- Job: keep grease on the gears of a hip exoskeleton's drive, and off the motor, boards and leads beside them.
- Datum: the chassis face, height 0, and the wheel's axis. The pinion's axis is 32.5 mm above that axis.
- It lies on the chassis. The housing's ledge is 1.1 mm up; a foam gasket surrounds the housing's opening.
- That opening is 61 mm across round the wheel's axis. A notch 7 mm wide, centred 4.5 mm forward of the axis and reaching 33 mm below it, takes a tab under the ledge.
- Leads rise through the chassis 26.5 mm behind the wheel's axis and 21 mm above it; the floor must leave them free.
- The wheel is already in the housing when this part goes in.
- Wheel: 57.5 mm over its teeth, 1.6 to 5.6 mm up. An 11 mm bearing ring on its axis rises 0.8 mm.
- Pinion: 9.5 mm over its teeth, 1 to 6 mm up, on a 10.5 mm rotor nose. It enters from below at assembly.
- A 6 mm magnet on the pinion ends 8.7 mm up. A sensor reads it from a board whose underside is 11 mm up.
- Room round the pinion's axis: 13.8 mm across up to 8.8 mm, and 9.4 mm wide above that, where it begins 28.6 mm from the wheel's axis and opens to the sensor's board.
- Also cover the 50 mm motor opening round that axis, as far as the housing's walls allow.
- Warm and greasy; 1,000 a year.

Grease must stay with the wheel and pinion, yet the pinion comes up through the floor and its magnet must be read from above. So the part is a 1 mm floor with a stepped hood, moulded in PA6-GF30, which stays stiff when thin and warm. Floor and hood in one piece need no joint between them that could leak.

The floor is 0.1 mm thinner than its space, so it never holds the housing off its seat. Its holes are 11.4 mm: they clear the bearing ring by 0.2 mm a side and the rotor's nose by 0.45 mm.

The hood's wall is 0.9 mm. Its dome leaves 0.4 mm over the magnet and ends 10 mm up, below the sensor's board. A window lets the wheel reach the pinion, with 0.5 mm round its teeth. The window leans 3° because the mould shuts on it; the hood has 1° of draft. A flat on the rim takes the gate and keeps its stub off the gasket.

The window spares the dome's roof and the hood's step below it. If it cut through them too, the roof would end 29.7 mm from the wheel's axis and leave a slot of 1.1 mm by about 9 mm, through which grease could reach the sensor's board. So both reach in to 29 mm over the floor's hole: they pass the wheel's teeth by 0.25 mm as the part goes in, and leave at most 0.4 mm to the housing. The roof alone would leave 0.7 mm at both ends of the slot, as the dome is round and the housing's room nearly square. The mould's core, which comes up through the floor's hole, forms the underside of both. Below the roof, the dome's wall is left open for 4 mm toward the wheel, as it would thin out to nothing there.

CAD program (CadQuery, mm):

```python
"""Gear pan. Its underside, z = 0, lies on the chassis face; the wheel's axis is Z, and the pinion lies toward +Y.

SPLIT_Z, HOOD_Z and DOME_Z count from the chassis's back, 18.5 mm below that face. The shell is the housing.
"""

import math
import cadquery as cq

MODULE = 0.5
PINION_TEETH, WHEEL_TEETH = 17, 113
MOTOR_Y = MODULE * (PINION_TEETH + WHEEL_TEETH) / 2
HEAD_CORNERS = [(-32.3, -2), (32.3, 2), (23.6, 61.6), (-17, 68), (-31, 67)]
SPLIT_Z = 18.5
WALL = 2
CORNER = 2.1  # inside corners that a 4 mm cutter leaves
BOSS_R = 2.4
LONG_SCREWS = [(-18.5, 63.5), (18.3, 57.2), (-28.4, 26), (25.8, 21.4)]
PAN, PAN_PLAY, PAN_R, PAN_MOTOR_R, PAN_HOLE_D, PAN_DRAFT = 1, 0.1, 32, 26.4, 11.4, 1
PAN_TAB, PAN_TAB_AT = (7, 6), (4.5, -30)
PAN_GATE_X, SHUT_OFF = 29.6, 3  # a flat on the rim keeps the gate's vestige off the gasket; the hood's window leans, as the mould shuts on it
HOOD_BORE, HOOD_Z, DOME_BORE, DOME_Z, HOOD_WALL, WHEEL_ROOM_R = 11.4, 27.1, 7, 28.5, 0.9, 29.25
LIP_D, LIP_R, DOME_GAP = 10.6, 28.88, 4  # over the mould's core, step and roof reach in toward the wheel: LIP_R counts at the floor, and its draft makes it 29 up there
GEAR_ROOM_D = 61
UPPER_ROOM = [(-29.5, 0), (0, 0), (0, 19.3), (40, 19.3), (40, 54.8), (15.9, 54.8), (15.9, 70), (-16.1, 70), (-16.1, 60.3), (-40, 60.3), (-40, 26), (-29.5, 26)]
SHELL_BOSS_R = (BOSS_R, 3.2)  # round the two screws at the waist
MOTOR_AT = (0, MOTOR_Y)


def wall_boss(place, radius, start, end):
    """A screw boss, tied to the wall that runs from start to end."""
    screw, start, end = cq.Vector(*place), cq.Vector(*start), cq.Vector(*end)
    wall = start + (screw - start).projectToLine(end - start)
    reach = screw - wall
    return (
        cq.Workplane("XY")
        .moveTo(wall.x, wall.y)
        .slot2D(2 * (reach.Length + radius), 2 * radius, math.degrees(math.atan2(reach.y, reach.x)))
        .extrude(PAN)
    )


def shell_room():
    """The opening in the shell's rim, in which the gear pan lies."""
    left, right = LONG_SCREWS[2:]
    return (
        cq.Workplane("XY")
        .polyline(HEAD_CORNERS)
        .close()
        .offset2D(-WALL)
        .extrude(PAN)
        .intersect(cq.Workplane("XY").polyline(UPPER_ROOM).close().extrude(PAN))
        .cut(wall_boss(left, SHELL_BOSS_R[0], HEAD_CORNERS[4], HEAD_CORNERS[0]))
        .cut(wall_boss(right, SHELL_BOSS_R[1], HEAD_CORNERS[1], HEAD_CORNERS[2]))
        .union(cq.Workplane("XY").circle(GEAR_ROOM_D / 2).extrude(PAN))
        .union(cq.Workplane("XY").moveTo(*PAN_TAB_AT).rect(*PAN_TAB).extrude(PAN))
    )


def pan_plate():
    """The flat pan, with the play and the corners that a cutter leaves in the shell."""
    inside = (
        shell_room()
        .faces("<Z")
        .wires()
        .toPending()
        .offset2D(-CORNER)
        .offset2D(CORNER - PAN_PLAY)
        .extrude(PAN, combine=False)
    )
    gate = cq.Workplane("XY").box(PAN_R, PAN_R, PAN, centered=(False, True, False)).translate((PAN_GATE_X, 0, 0))
    return (
        cq.Workplane("XY")
        .circle(PAN_R)
        .extrude(PAN)
        .union(cq.Workplane("XY").moveTo(*MOTOR_AT).circle(PAN_MOTOR_R).extrude(PAN))
        .intersect(inside)
        .cut(gate)
    )


def hood_body(wall):
    """The room round the pinion and its magnet, grown by that wall."""
    lean, hood, dome = math.tan(math.radians(PAN_DRAFT)), HOOD_BORE / 2 + wall, DOME_BORE / 2 + wall
    shoulder, top = HOOD_Z - HOOD_WALL + wall - SPLIT_Z, DOME_Z - HOOD_WALL + wall - SPLIT_Z
    profile = [(0, 0), (hood, 0), (hood - shoulder * lean, shoulder), (dome, shoulder), (dome - (top - shoulder) * lean, top), (0, top)]
    return (
        cq.Workplane("XZ")
        .polyline(profile)
        .close()
        .revolve(360, (0, 0, 0), (0, 1, 0))
        .translate((0, MOTOR_Y, 0))
    )


def wheel_cone(radius, draft):
    """The wheel's room above the pan's floor, widening upward."""
    return cq.Workplane(
        obj=cq.Solid.makeCone(radius, radius + DOME_Z * math.tan(math.radians(draft)), DOME_Z, cq.Vector(0, 0, PAN))
    )


def wheel_window():
    """The wheel reaches in here. Over the mould's core, the hood's step and roof are only cut back to let the teeth by."""
    return (
        wheel_cone(WHEEL_ROOM_R, SHUT_OFF)
        .cut(cq.Workplane("XY").moveTo(*MOTOR_AT).circle(LIP_D / 2).extrude(2 * DOME_Z))
        .union(wheel_cone(LIP_R, PAN_DRAFT))
    )


# under the roof, the dome's wall would run out to a feather edge here
gap = (
    cq.Workplane("XY")
    .box(DOME_GAP, PAN_HOLE_D / 2, PAN_HOLE_D / 2, centered=(True, False, False))
    .translate((0, MOTOR_Y - PAN_HOLE_D / 2, DOME_Z - HOOD_WALL - SPLIT_Z - PAN_HOLE_D / 2))
)

pan = (
    pan_plate()
    .union(hood_body(HOOD_WALL))
    .cut(wheel_window())
    .cut(gap)
    .cut(hood_body(0))
    .cut(cq.Workplane("XY").circle(PAN_HOLE_D / 2).extrude(PAN))
)

result = pan
```
